The plastic covers of an outdoor robot are held by M5 button-head screws, head 9.5 across. The cover walls come out anywhere from 2.1 to 4.9 thick, and only their inner face is accurate. We need a small part at each screw that lets it be tightened fully without crushing or cracking the plastic.

Each cover hole is 9 in diameter. From the outside it is countersunk at 118°, to a stop that leaves 1 mm of straight hole above the inner face, and it opens to 14 at most. Behind the cover is a flat metal face with an M5 thread, level with the wall's inner face. At 16 places it is the stainless end of a rubber mount. At the other ten it is a 3 mm tab of aluminium 5052-H32, 0.1 further in, whose M5 clinch nut sits at the back, so that its face has a 6.4 hole.

A shove can pull one screw with 150 N. Covers come off for service, in rain and salt. There are 26 places on a robot: 3,900 a year.

The screw should clamp metal on metal, and the cover should only be trapped. So the part is a stepped bush, 4 long, that stands on the metal face behind the cover and takes the whole screw force through its 5.3 bore.

Its small end is 8.6 across in the 9 hole. Above that a 118° cone matches the countersink and runs out to a 13.5 head, inside the 14 sink. With the cover against the metal, the cone sits 0.1 above its seat: it centres the cover and holds it, but never squeezes it. Since everything is measured from the accurate inner face, the wall's thickness doesn't matter.

In the thinnest wall the sink opens only to 12.7. Pulled with 150 N, that ring has 63 mm² and sees 2.4 MPa.

The ten aluminium tabs set the width of the small end. At 8 across with an edge break of 0.2, its foot would cover only 13 mm² round the 6.4 hole. A fully tightened M5 presses with about 4 kN, which would make 300 MPa, and the tab yields at about 190: the bush would sink in, and its cone would come down on the plastic. So the small end is 8.6, with an edge break of only 0.1. That gives 23 mm² and 170 MPa, and still clears the 9 hole by 0.2 all round.

Stainless 303 cuts freely, but the sulphur that makes it do so lets salt pit it, and it would streak the covers with rust. So the bar is cold-drawn 316, which resists rain and salt and turns more slowly. At 3,900 a year the bush is turned, drilled and parted from bar in one set-up, then tumbled to take off burrs.

The part in FreeCAD (millimetres):

```python
"""Shell bush, turned from cold-drawn stainless steel 316."""

import math
import FreeCAD as App
import Part
from FreeCAD import Vector

SHELL_HOLE = 9
SEAT_LAND = 1
SEAT_ANGLE = 118
SEAT_SLOPE = 1 / math.tan(math.radians(SEAT_ANGLE / 2))
LIMITER_BORE, LIMITER_D, LIMITER_HEAD, LIMITER_L, LIMITER_PLAY = 5.3, 8.6, 13.5, 4, 0.1


def section(*points):
    """Half of a round piece's section, from radii and heights."""
    corners = [Vector(x, 0, z) for x, z in points]
    return Part.Face(Part.makePolygon(corners + corners[:1]))


bore, r, head = LIMITER_BORE / 2, LIMITER_D / 2, LIMITER_HEAD / 2
neck, rim = (SEAT_LAND + LIMITER_PLAY + SEAT_SLOPE * (radius - SHELL_HOLE / 2) for radius in (r, head))
# The foot's edge break is only 0.1: on the aluminium tabs it bears round a 6.4 hole, and needs its full width
half = section((bore, 0), (r - 0.1, 0), (r, 0.1), (r, neck), (head, rim), (head, LIMITER_L), (bore, LIMITER_L))
bush = half.revolve(Vector(0, 0, 0), Vector(0, 0, 1), 360)

result = bush
Part.show(result)
```
